This part carries the table of a sheet router across its frame. It is welded between two side beams whose inner faces are 1510 mm apart. The beams are 150 high. Taking their top as datum, a flat bar 100 wide and 10 thick will lie along your part, with its underside 5 below that datum; the table is bolted to the bar. You may go down to 150 below the datum before you meet hoses.

Worst case is a 300 kg block resting over two members, so 1,500 N on one, with 700 N of cutting force straight above it at mid-span. The cutting force should move the table by less than 0.2 mm. The frame is painted after welding. Quantity: 480 a year.

Stiffness decides the section. Rectangular tube 100 high, 50 wide and 5 thick has I = (50 x 100³ - 40 x 90³) / 12 = 1.74 x 10⁶ mm⁴ with sharp corners; the rounded ones take off 6%, which leaves 1.63 x 10⁶. With the ends taken as pinned, 700 N at mid-span bends it 700 x 1510³ / (48 x 210,000 x 1.63 x 10⁶) = 0.15 mm; the welded ends make it less. Laid flat, the same tube would give three times as much.

Under the full 2,200 N the stress is about 25 MPa, so S235 is ample. The tube reaches 105 below the datum, clear of the hoses.

It is sawn square to 1510 mm. Welding closes both ends, so a 6 mm hole in the middle of the underside lets the hot air out. The bar on top spreads the table's load, and the tube itself needs no other machining.

CAD program (build123d, mm):

```python
"""Cross member. It lies along x with z up; its origin is the middle of the tube, 55 below the top of the side beams."""

from build123d import *

X, Y, Z = Vector(1, 0, 0), Vector(0, 1, 0), Vector(0, 0, 1)
HALF_W = 855
TUBE_CORNER = 1.5  # outside radius, in walls
SIDE_BEAM = (100, 150, 6)
TIE = (50, 100, 5)
INNER_W = 2 * (HALF_W - SIDE_BEAM[0])
VENT = 6  # lets the air out of a tube that is welded shut


def at(x, y, z, up=Z, ahead=None):
    """A place whose z points along up, and whose x points along ahead."""
    return Location(Plane((x, y, z), x_dir=ahead or (Y if abs(up.X) > 0.5 else X), z_dir=up))


def drill(points, d, depth=None, up=Z):
    """Holes from points on a face that looks along up; through, if no depth is given."""
    with Locations(*(at(*Vector(p), up) for p in points)):
        Hole(d / 2, depth)


def tube_section(w, h, wall):
    with BuildSketch() as section:
        RectangleRounded(w, h, TUBE_CORNER * wall)
        RectangleRounded(w - 2 * wall, h - 2 * wall, (TUBE_CORNER - 1) * wall, mode=Mode.SUBTRACT)
    return section.sketch


length = INNER_W

with BuildPart() as part:
    extrude(Plane.YZ * tube_section(*TIE), length / 2, both=True)
    drill([(0, 0, -TIE[1] / 2)], VENT, 2 * TIE[2], -Z)

result = part.part
```
